A cover for the side of a drone's fuselage, through which the fuel cell draws air. Positions are y/z in mm, y aft from midway between the rotors, z above ground. The wall's outer face is at x 144.

- The wall has three air openings, 29 wide and 46 high, at y −24, 35 and 94, z 299. Air must reach them without leaking behind the cover.
- Tapping screws, 2.9 × 9.5, come from inside through the 0.8 mm wall at −48/234, 112/234 and 5/310.
- A light strip, 168 × 8 × 4, is glued on at 32/250, facing outward. Its lead passes a 7 mm hole in the wall there.
- Neighbours limit it to y −66 at the front, z 349 above and z 209 below.
- Air and handling loads only. Low mass; 20 a year.

Air ducts, screw bosses and a lamp bed all belong on one thin shell, and 20 a year rule out a mould. I print it in PA12, sand it and paint it.

The shell is a shallow tray, 192 × 134 mm at the wall and 16 mm deep, with sloping sides and a 1.2 mm skin. Each air slot is a short tube of the same wall, which runs from the face to the fuselage and matches the opening there. Air goes straight through and can't spread inside the tray.

Three 8 mm bosses reach the wall clear of the ducts. Their 2.3 mm holes are 11 mm deep for the 8.7 mm of screw that arrives, and no screw shows outside.

Below the slots a raised bed holds the light strip in a recess 2 mm deep, with 0.3 mm of play all round. A 7 mm hole behind it meets the one in the wall.

CAD program (CadQuery, mm):

```python
"""Left flank panel."""

import cadquery as cq

HALF = 144
PILOT_HOLE = 2.3
SKIN = 1.2
FLANK_X, FLANK_YS, FLANK_ZS, FLANK_SCREWS = 160, (-62, 130), (212, 346), ((-48, 234), (112, 234), (5, 310))
SLOT_YS, SLOT_Z, SLOT = (-24, 35, 94), 299, (29, 46)
LIGHT_AT, LIGHT, LIGHT_HOLE = (32, 250), (168, 8, 4), 7

middle, size = (sum(FLANK_YS) / 2, sum(FLANK_ZS) / 2), (FLANK_YS[1] - FLANK_YS[0], FLANK_ZS[1] - FLANK_ZS[0])
slots = [(y, SLOT_Z) for y in SLOT_YS]


def shell_body(inset):
    return (
        cq.Workplane("YZ", origin=(HALF, *middle))
        .rect(size[0] - 2.2 * inset, size[1] - 2.8 * inset)
        .workplane(offset=FLANK_X - inset - HALF)
        .rect(size[0] - 8 - 2 * inset, size[1] - 26 - inset)
        .loft()
    )


back = cq.Workplane("YZ", origin=(HALF, 0, 0))

panel = shell_body(0).cut(shell_body(SKIN))
panel = panel.union(
    back.pushPoints(slots)
    .rect(SLOT[0] + 2 * SKIN, SLOT[1] + 2 * SKIN)
    .extrude(FLANK_X - HALF - SKIN / 2)
)
panel = panel.union(back.pushPoints(FLANK_SCREWS).circle(4).extrude(FLANK_X - HALF - SKIN / 2))

# bed of the light strip
panel = panel.union(
    cq.Workplane("YZ", origin=(FLANK_X - 3, *LIGHT_AT)).rect(LIGHT[0] + 4, LIGHT[1] + 4).extrude(4)
)
panel = panel.cut(
    cq.Workplane("YZ", origin=(FLANK_X - 1, *LIGHT_AT)).rect(LIGHT[0] + 0.6, LIGHT[1] + 0.6).extrude(3)
)

panel = panel.cut(back.pushPoints(slots).rect(*SLOT).extrude(20))
panel = panel.cut(back.pushPoints([LIGHT_AT]).circle(LIGHT_HOLE / 2).extrude(20))
panel = panel.cut(back.pushPoints(FLANK_SCREWS).circle(PILOT_HOLE / 2).extrude(11))

result = panel
```
